Design the arm that carries a front motor of a 7-inch quadcopter, left and right, 6,000 a year. From the middle of the clamp, with x outward and y towards the tail, the motor's axis is at (151.5, -30), with M3 screws on circles of 16 to 19 mm and a 7 mm shaft opening; two M3 clamp screws stand at (10, -10) and (15.25, -15.25), a 5 mm standoff at (15.25, -27.5), and a central key, 6 mm thick like the gap between the clamp plates, offers one face at x = 2.5 and one at 45°, 7.5 from the centre, while the rear arm's root begins at y = 1.25. The motor, 130 mm beyond the clamp plates' edge, lifts with 20 N and may rise 2.5 mm in the flight issue, made later to this shape in laminate of 50 GPa; the present issue is for bench fitting, at low cost.

The lever from motor to clamp edge is about 130 mm. The shank is 11 mm wide at the neck and widens by 2° a side, so material follows the moment. With the 16.6 mm width at three quarters of the lever, a 6 mm section of 50 GPa rises 20 × 130³ / (3 × 50,000 × 16.6 × 18) = 1.0 mm.

This issue is phenolic laminate, cheap but about a sixth as stiff: 6 mm at that thrust, so it stays on the bench. It is drilled and routed. All holes go straight through, so the same piece turned over serves the other side.

Four radial slots, 3.2 wide, take every motor circle from 16 to 19. The root fits the key with 0.03 mm play and is notched round the standoff with 0.05, which gives a second stop against swinging. Clamp holes are 3.1, close on the screws.

The part in CadQuery (millimetres):

```python
"""Front arm. The origin is the motor's axis, on the arm's underside; +x points outward along the shank, which is turned 5 degrees towards the nose."""

import math
import cadquery as cq

ARM_T = 6
TIP_R = 0.5
SMALL_R = 1
INSIDE_R = 1.5
CORNER_R = 2
M3_HOLE = 3.2
ROOT_HOLE = 3.1  # close on the screws, which also pilot the arms
STANDOFF_D = 5
POST_SPAN = 30.5
FRONT_POST = (POST_SPAN / 2, -27.5)
FRONT_SPAN = 303
FRONT_LINE = -30
FRONT_MOTOR = (FRONT_SPAN / 2, FRONT_LINE)
FRONT_SWEEP = -5
MOTOR_CIRCLES = (16, 19)  # M3 bolt circles of 22xx to 28xx motors
SHAFT_HOLE = 7
LOBE_W, LOBE_REACH, HORN_REACH, LOBE_R, VALLEY_R = 7.8, 17, 15, 1.5, 5.5
NECK_AT, NECK_R = 17, 20
FRONT_SHANK = (11, 0, 2)
STACK_LARGE, STACK_SMALL = 30.5, 20  # flight controller patterns 30.5 x 30.5 and 20 x 20, M3
WAIST_X, WAIST_Y = 16, 7.5
ROOT_PLAY = 0.03  # a push fit between root and central key
POST_PLAY = 0.05  # a front root bears on its standoff
SPINE_W = 5
SPINE_REACH = 23
ROOT_GAP = 2.5  # between a front and a rear root
HUB_AF = 15


def polar(length, angle):
    a = math.radians(angle)
    return cq.Vector(length * math.cos(a), length * math.sin(a), 0)


def crossing(a, b, c, d):
    """Where the line through a and b meets the line through c and d."""
    return a + (b - a) * ((c - a).cross(d - c).z / (b - a).cross(d - c).z)


def corner(point, radius):
    return (point.x, point.y, radius)


def rounded(corners):
    """A plate within straight edges; each corner is (x, y, radius)."""
    plate = cq.Workplane("XY").polyline([(x, y) for x, y, _ in corners]).close().extrude(ARM_T)
    for x, y, radius in corners:
        plate = plate.edges(cq.selectors.NearestToPointSelector((x, y, ARM_T / 2))).fillet(radius)
    return plate


FRONT_SEAT = cq.Location((*FRONT_MOTOR, 0), (0, 0, 1), FRONT_SWEEP)


def on_arm(seat, x, y):
    """A place of the body in an arm's own coordinates."""
    return cq.Vector((seat.inverse * cq.Location((x, y, 0))).toTuple()[0])


def shank_edge(shank, side):
    """Two points on one edge of a shank; the first is the neck."""
    width, offset, taper = shank
    neck = cq.Vector(-NECK_AT, offset + side * width / 2, 0)
    return neck, neck + polar(1, 180 - side * taper)


def pad_corners(shank):
    """Neck, horns and lobes of a motor pad, from its -y side round to its +y side."""
    def lobe(angle, reach, side):
        return corner(polar(reach, angle) + polar(side * LOBE_W / 2, angle + 90), LOBE_R)

    def valley(angle):
        return corner(polar(LOBE_W / math.sqrt(2), angle), VALLEY_R)

    return [
        corner(shank_edge(shank, -1)[0], NECK_R), lobe(-135, HORN_REACH, 1), valley(-90),
        lobe(-45, LOBE_REACH, -1), lobe(-45, LOBE_REACH, 1), valley(0),
        lobe(45, LOBE_REACH, -1), lobe(45, LOBE_REACH, 1), valley(90),
        lobe(135, HORN_REACH, -1), corner(shank_edge(shank, 1)[0], NECK_R),
    ]


def root_points(seat, way):
    """Points on the edges of a root, from the central key's spine round its hub and out to the waist; the middle three are corners; way is -1 in front, 1 behind."""
    x, y = SPINE_W / 2 + ROOT_PLAY, ROOT_GAP / 2
    hub = (HUB_AF / 2 + ROOT_PLAY) * math.sqrt(2)
    places = [(x, SPINE_REACH), (x, hub - x), (hub - y, y), (WAIST_X, y), (WAIST_X, WAIST_Y)]
    return [on_arm(seat, px, way * py) for px, py in places]


def clamp_holes(seat, way):
    return [on_arm(seat, size / 2, way * size / 2) for size in (STACK_SMALL, STACK_LARGE)]


def motor_holes():
    """The shaft's hole and four radial slots."""
    small, large = MOTOR_CIRCLES
    return (
        cq.Workplane("XY")
        .circle(SHAFT_HOLE / 2)
        .extrude(ARM_T)
        .polarArray((small + large) / 4, 45, 360, 4)
        .slot2D((large - small) / 2 + M3_HOLE, M3_HOLE)
        .extrude(ARM_T)
    )


spine, hub_a, hub_b, gap, waist = root_points(FRONT_SEAT, -1)
post = on_arm(FRONT_SEAT, *FRONT_POST)
arm = rounded(pad_corners(FRONT_SHANK) + [
    corner(crossing(*shank_edge(FRONT_SHANK, 1), gap, waist), INSIDE_R), corner(gap, TIP_R),
    corner(hub_b, CORNER_R), corner(hub_a, CORNER_R),
    corner(crossing(*shank_edge(FRONT_SHANK, -1), hub_a, spine), SMALL_R),
])

# notch round the standoff
notch = (
    cq.Workplane(cq.Plane(post, xDir=(0, -1, 0), normal=(0, 0, 1)))
    .circle(STANDOFF_D / 2 + POST_PLAY)
    .extrude(ARM_T)
)
around = cq.Vector(STANDOFF_D, STANDOFF_D, 0)
arm = (
    arm.cut(notch)
    .edges("|Z")
    .edges(cq.selectors.BoxSelector(post - around, post + around + cq.Vector(0, 0, ARM_T)))
    .fillet(SMALL_R)
)

arm = arm.cut(motor_holes())
arm = arm.cut(
    cq.Workplane("XY").pushPoints(clamp_holes(FRONT_SEAT, -1)).circle(ROOT_HOLE / 2).extrude(ARM_T)
)

result = arm
```
